A cast aluminium box on a robot's column houses a circuit board. Close its top.

The rim measures 150 x 160 mm with 8 mm corner radii. It has four M4 threads, 11 mm deep, at (±66, ±71) from the centre. A soft foam gasket, 3 mm thick, lies on the rim and should end up about 2 mm thick all round, on a land 5 mm wide, which widens to 17 x 17 mm at each corner to take the thread. The tallest parts inside stay below the rim.

Protection is IP65, in a shop with oil mist and weld spatter. Hands and cables touch the edges, and a technician removes the part now and then with a hexagon key. There is no other load. Yearly need: 1,500.

Nothing inside reaches the rim, so a flat plate will do, and a flat plate needs only laser cutting. It follows the rim exactly, 150 x 160 with 8 mm corners, so no edge stands out to catch a cable.

Thickness is set by the gasket. The screws are up to 142 mm apart, and between them the foam pushes the lid up. At 3 mm I expect a bow of a few tenths of a millimetre against 1 mm of squeeze, which is to be tested with the real foam.

Foam alone doesn't stop the screws at 2 mm. An M4 tightened as usual pulls with some 4 kN, or 15 N/mm² on the 260 mm² of foam at its corner, and would crush it nearly flat. So each screw goes through a stainless spacer, 8 mm outside, 4.3 mm bore and 2 mm thick, and the lid comes to rest on the four. They press on the aluminium with less than 120 N/mm², which lid and box bear. I ask the gasket's designer for four 7.5 mm holes in place of the screw holes: the foam then grips the spacers, so that none drops onto the board when the lid is off, and 4 mm of it still seals on their inner side.

5052 aluminium resists corrosion and matches the box. Four 4.5 mm holes give the M4 screws a little play; an M4 x 12 passes lid and foam and still has 7 mm in the box. The edges are tumbled for the hands that touch them, then the lid is powder-coated.

The model, in build123d:

```python
"""Box lid."""

from build123d import *

CLEARANCE = {2.5: 2.7, 3: 3.4, 4: 4.5, 5: 5.5, 6: 6.6, 8: 9, 10: 11, 12: 13.5, 16: 17.5}


def corners(x, y):
    return [(x, y), (-x, y), (-x, -y), (x, -y)]


BOX_X = 75
BOX_Y = 80
LID_T = 3
LID_SCREWS = corners(BOX_X - 9, BOX_Y - 9)  # each clamps the lid on a steel spacer, 2 thick, in the foam


def lid_face():
    with BuildSketch() as sketch:
        RectangleRounded(2 * BOX_X, 2 * BOX_Y, 8)
        with Locations(*LID_SCREWS):
            Circle(CLEARANCE[4] / 2, mode=Mode.SUBTRACT)
    return sketch.sketch.face()


with BuildPart() as lid:
    extrude(lid_face(), LID_T)

result = lid.part
```
